A motor controller sits in a closed pod and can lose its heat only through the pod's metal cover. Something must bridge the two.
- The controller is a 69 mm round board with a flat, bare underside. Four notches in its edge reach in to 29.3 mm from the centre; bosses of the pod stand in them.
- The cover is flat and parallel to the board, 0.5 mm away when screwed up.
- Two M2.5 screws pull them together, 24.5 mm either side of the centre.
- Heat in steady flight: about 16 W.
- The board carries 44.4 V and must stay insulated from the cover.
- Vibration all the time; the joint must open for repair.
- 1,200 a year.

Heat has to cross and current must not, so I use ceramic-filled silicone sheet. It is soft enough to fill the unevenness of both faces, and it peels off for repair.

A 58 mm disc is the largest plain circle, in round millimetres, that stays inside the notches: its edge is at 29 mm and they begin at 29.3. It needs no cut-outs for the bosses. Two 3 mm holes clear the M2.5 screws.

The area is about 26 cm2. At 0.5 mm thick, even a modest 1 W/m K gives 0.19 K/W, or 3 K at 16 W if the heat is well spread. A thicker pad would only add to that. The shape is flat with round holes, so a steel-rule die cuts it in one stroke.

The model, in FreeCAD:

```python
"""Thermal pad."""

import FreeCAD as App
import Part
from FreeCAD import Vector

ESC_SCREW_Y = 24.5
THERMAL_D, THERMAL_T, THERMAL_HOLE = 58, 0.5, 3


def holes(piece, points, d):
    """Upright holes through the piece."""
    height = piece.BoundBox.ZLength + 2
    z = piece.BoundBox.ZMin - 1
    return piece.cut([Part.makeCylinder(d / 2, height, Vector(x, y, z)) for x, y in points])


ESC_HOLES = [(0, ESC_SCREW_Y), (0, -ESC_SCREW_Y)]

disc = Part.makeCylinder(THERMAL_D / 2, THERMAL_T)
disc = holes(disc, ESC_HOLES, THERMAL_HOLE)

result = disc
Part.show(result)
```
